Each of a robot's three belt idlers turns on two 5 x 11 x 5 mm ball bearings, and a fixed pin must carry them and clamp their inner rings onto a spacer; measured from the mounting face, the rings lie from 4.5 to 14.5 mm, the wheel's 11 mm bore is open up to its end at 18.5 mm, and a moving plate passes at 20 mm. Two kinds of mounting occur: an M5 thread 14 mm deep, and a slot in an 8 mm plate with a 1 mm washer and a 2.7 mm M5 nut behind it. The belt pulls 100 N sideways at 9.5 mm, the inner rings are 6.9 mm across outside and the outer rings 7.3 mm inside, and 900 pins a year are needed.

One shoulder screw can serve both mountings if its length is right. The nut's far face lies 11.7 mm behind the mounting face and the other thread is 14 mm deep, so the screw ends at 13 mm: 1.3 mm past the nut and 1 mm short of that thread's end.

The M5 thread stops 1 mm above the mounting face, inside the spacer. From there a plain 5 mm shank fills both bearings. Under the head a land 6.8 mm across and 0.5 mm high presses on the inner ring only, since the outer ring begins at 7.3 mm. The head is 10 mm across, clear of the 11 mm bore that turns round it. It ends level with the wheel, 1.5 mm below the moving plate. That leaves 3.5 mm of head, with room for a 3 mm hexagon socket 2.2 mm deep.

It is turned from stainless 303 bar, which cuts cleanly and needs no plating that would change the bearing fit.

CAD program (FreeCAD, mm):

```python
"""Axle. A shoulder screw that clamps the idler's inner rings"""

import math
import FreeCAD as App
import Part
from FreeCAD import Vector

TOOTHED = (1.5, 17.5)
FLANGE_T = 1
BEARING_W = 5
BEARING_Z = 4.5
UP = Vector(0, 0, 1)
POINT = math.tan(math.radians(31))  # of a 118 degree drill


def turn(*profile):
    """Revolves corners (diameter, z) about Z."""
    points = [Vector(d / 2, 0, z) for d, z in profile]
    face = Part.Face(Part.makePolygon(points + points[:1]))
    return face.revolve(Vector(0, 0, 0), UP, 360)


def drill(d, depth, top):
    """A blind drilled hole, down from top."""
    bottom = top - depth
    return turn((0, bottom - d / 2 * POINT), (d, bottom), (d, top), (0, top))


def hexagon(across, z):
    r = across / 2 / math.cos(math.radians(30))
    points = [Vector(r * math.cos(math.radians(60 * i)), r * math.sin(math.radians(60 * i)), z) for i in range(6)]
    return Part.Face(Part.makePolygon(points + points[:1]))


WHEEL_Z = (TOOTHED[0] - FLANGE_T, TOOTHED[1] + FLANGE_T)
AXLE_NECK, AXLE_THREAD, AXLE_KEY, AXLE_SOCKET = BEARING_Z + 2 * BEARING_W, (-13, 1), 3, 2.2
RING_LAND = 6.8  # touches only a bearing's inner ring
AXLE_PROFILE = [(3.8, AXLE_THREAD[0]), (5, AXLE_THREAD[0] + 0.6), (5, AXLE_NECK), (RING_LAND, AXLE_NECK), (RING_LAND, AXLE_NECK + 0.5),
                (10, AXLE_NECK + 0.5), (10, WHEEL_Z[1] - 0.4), (9.2, WHEEL_Z[1])]

axle = turn((0, AXLE_THREAD[0]), *AXLE_PROFILE, (0, WHEEL_Z[1]))
axle = axle.cut(drill(AXLE_KEY - 0.05, AXLE_SOCKET + 0.4, WHEEL_Z[1]))
axle = axle.cut(hexagon(AXLE_KEY, WHEEL_Z[1] - AXLE_SOCKET).extrude(UP * AXLE_SOCKET))

result = axle
Part.show(result)
```
